- Closes the moving end of a metal bellows round a drive shaft. Vacuum is inside the bellows, air outside.
- Datum: the shaft's shoulder, 36 mm across, facing up.
- Shaft: 19.96 mm. It carries an O-ring of 2.5 mm cord in a groove 16.1 mm across, centred 5 mm above the datum, and a circlip whose lower face is 10 mm above.
- The ring goes on from above and must pass the O-ring unharmed.
- Bellows: 316L, 76 mm outside, 51 mm inside, very thin diaphragms. Its last diaphragm lies 5 mm above the datum, is welded at its outer rim and must stay free to flex.
- Surrounding bore: 82 mm.
- Load: about 320 N from atmosphere, and 76.5 mm of travel with the shaft.
- 60 a year.

A thin diaphragm can only be fused to an edge about as thin as itself. So the ring, turned from 316L like the bellows, ends in a lip 0.4 mm thick, from 73 to 76 mm across, with a relief behind it that keeps the weld's heat from running into the body.

Inside the lip the face is dished, down to 0.8 mm at the hub, so the last diaphragm can flex without touching.

The shaft needs 10 mm between shoulder and circlip, and the O-ring sits in the middle. A hub of 40 mm provides that length. Half of it hangs inside the bellows, clear of the 51 mm bore, so the ring adds only 5 mm above the last diaphragm. The 20 mm bore squeezes the O-ring by 22%. Its lower end has a 1.5 mm chamfer, which meets the O-ring first and eases it in.

The model, in FreeCAD:

```python
"""Bellows top. Its hub, toward +z, hangs inside the bellows."""

import FreeCAD as App
import Part
from FreeCAD import Vector

LEAD = 1.5
SHAFT_D = 20
BELLOWS_D = 76
TOP_RING_T = 10
WELD_LIP_D, WELD_LIP_T, WELD_LIP_H, DISH = 73, 0.4, 2, 0.8  # the thin weld lip of the bellows' end rings
TOP_HUB_D, TOP_HUB_H = 40, 5

back = TOP_HUB_H - TOP_RING_T
profile = [
    (SHAFT_D / 2, back),
    (SHAFT_D / 2, TOP_HUB_H - LEAD),
    (SHAFT_D / 2 + LEAD, TOP_HUB_H),
    (TOP_HUB_D / 2, TOP_HUB_H),
    # The bellows' last diaphragm lies on z = 0 and is fused to the thin rim; the face inside is dished clear of it.
    (TOP_HUB_D / 2, -DISH),
    (WELD_LIP_D / 2, 0),
    (BELLOWS_D / 2, 0),
    (BELLOWS_D / 2, -WELD_LIP_T),
    (WELD_LIP_D / 2, -WELD_LIP_T),
    (WELD_LIP_D / 2, -WELD_LIP_H),
    (BELLOWS_D / 2, -WELD_LIP_H),
    (BELLOWS_D / 2, back),
]
points = [Vector(r, 0, z) for r, z in profile]
face = Part.Face(Part.makePolygon(points + points[:1]))
top = face.revolve(Vector(0, 0, 0), Vector(0, 0, 1), 360)

result = top
Part.show(result)
```
